Exhaust gas from an oil-sealed pump passes a mist filter before it reaches the room. This housing encloses the filter and leads the gas upward.

- Datum: centre of the port, z = 0 on a rubber gasket 49 across, on the pump's roof.
- Port: 20 mm. Oil runs back through 2.5 mm holes at y ±19.
- Filter: 28 across, 22 high, over the port. It must stay centred and be free to lift 1.5.
- Spring on the filter: 26 outside, 1.5 wire, 14 long as fitted, about 4 N.
- Two M4 screws at x ±19 in steel sleeves 5.5 outside, which end at z = 38 and carry the preload.
- Outlet: a plain spout, about 23 across, for a tube.
- A hose 33 across stands 46 from the centre.
- Oil mist to 80 °C. 5,000 a year.

Warm oil mist, light loads and 5,000 a year suit an injection moulding in PA6. The housing is a 49 mm cup, 38 mm high to match the sleeves, with a 2 mm wall and an 18 mm spout on top. Everything draws from below, so all walls taper.

Filter and spring need 22 + 14 = 36 mm, which is exactly the room under the 2 mm roof. A short collar round the spout's bore fits inside the spring and centres it.

Two columns 9 mm wide surround the screws, and two thin ribs stand between them. Together they leave the filter 0.3 to 0.5 mm at the side, so it stays over the port yet can lift. The ribs are only 1 mm thick at the foot, and oil passes them to reach its return holes.

The screw holes taper from 6.4 to 5.7 mm round the 5.5 mm sleeves. The plastic is therefore located but not crushed. The outer edges have a 0.8 mm radius.

CAD program (CadQuery, mm):

```python
"""Exhaust housing."""

import cadquery as cq

EXHAUST_D, EXHAUST_H, SPOUT_D, SPOUT_H, EXHAUST_PITCH = 49, 38, 23, 18, 38
EXHAUST_WALL = 2
FILTER_SPRING_D = 26
FILTER_WIRE = 1.5


def turned(*profile):
    """A profile of (radius, z) revolved about z."""
    return cq.Workplane("XZ").polyline(profile).close().revolve(360, (0, 0, 0), (0, 1, 0))


def exhaust_room():
    r, s, h = EXHAUST_D / 2 - EXHAUST_WALL, SPOUT_D / 2 - EXHAUST_WALL, EXHAUST_H - EXHAUST_WALL
    collar = FILTER_SPRING_D / 2 - FILTER_WIRE - 0.2  # centres the spring
    y = EXHAUST_PITCH / 2 + 4
    room = turned((0, 0), (r, 0), (r - 0.5, h), (collar, h), (collar - 0.2, h - 2), (s, h - 2),
                  (s - 0.3, EXHAUST_H + SPOUT_H), (0, EXHAUST_H + SPOUT_H))
    columns = (
        cq.Workplane()
        .pushPoints([(y, 0), (-y, 0)])
        .slot2D(17, 9)  # columns round the screws
        .extrude(h, taper=-0.6)
    )
    ribs = (
        cq.Workplane()
        .pushPoints([(0, y), (0, -y)])
        .slot2D(17, 1, 90)  # ribs that centre the filter
        .extrude(h, taper=-0.6)
    )
    cone = cq.Solid.makeCone(3.2, 2.85, EXHAUST_H)
    screws = (
        cq.Workplane()
        .pushPoints([(-EXHAUST_PITCH / 2, 0), (EXHAUST_PITCH / 2, 0)])
        .eachpoint(lambda loc: cone.moved(loc))
    )
    return room.cut(columns).cut(ribs).union(screws)


r, s = EXHAUST_D / 2, SPOUT_D / 2
housing = (
    turned((0, 0), (r, 0), (r - 0.5, EXHAUST_H), (s, EXHAUST_H), (s - 0.3, EXHAUST_H + SPOUT_H), (0, EXHAUST_H + SPOUT_H))
    .edges("%CIRCLE and (not <Z)")
    .fillet(0.8)
    .cut(exhaust_room())
)

result = housing
```
